- Supports a cylinder's pivot pin where the pin sticks out of one side of a plate. The cylinder moves a pallet station on a forklift.
- The plate is 25 mm thick, of weldable steel. Its face is the datum.
- Pin: 20 mm, square to the plate, held by a flange on the plate's far side.
- Cylinder eye: 40 mm outside, 25 mm wide. Its near face stands 15 mm from the plate, and it turns slightly on the pin.
- The force is 11.1 kN across the pin, in both directions, at the middle of the eye.
- Four per vehicle, 48 a year.

The pin is a cantilever, so the aim is to bring its support as close to the eye as possible. From the bare plate the lever to the eye's middle is 27.5 mm, and the pin bends at 11.1 kN × 27.5 mm / 785 mm³ = 389 MPa. A ring 14.5 mm long cuts the lever to 13 mm and the stress to 184 MPa. It leaves 0.5 mm for the eye to turn freely.

The ring also lengthens the pin's seat from 25 to 39.5 mm, which lowers the edge pressure in the hole from about 235 to 84 MPa.

An outside diameter of 44 mm covers the eye's 40 mm face and leaves a 12 mm wall. The ring is turned from S355 bar, which welds well to the plate, with 1 mm chamfers on its outer edges. Its 20 mm bore is reamed after welding, in line with the plate.

The part in CadQuery (millimetres):

```python
"""Pin boss."""

import cadquery as cq

SHIFT_CYLINDER = dict(bore=40, rod=25, closed=375, tube=50, pin=20, eye=40, eye_w=25, neck=24, base=18, piston=32, gland=65, port=13.2)
BOSS_D = 44
BOSS_L = 14.5

inner = SHIFT_CYLINDER["pin"]
outer = BOSS_D
length = BOSS_L
edge = 1

result = (
    cq.Workplane("XY")
    .circle(outer / 2)
    .extrude(length)
    .faces("<Z or >Z")
    .edges()
    .chamfer(edge)
    .cut(cq.Workplane("XY").circle(inner / 2).extrude(length))
)
```
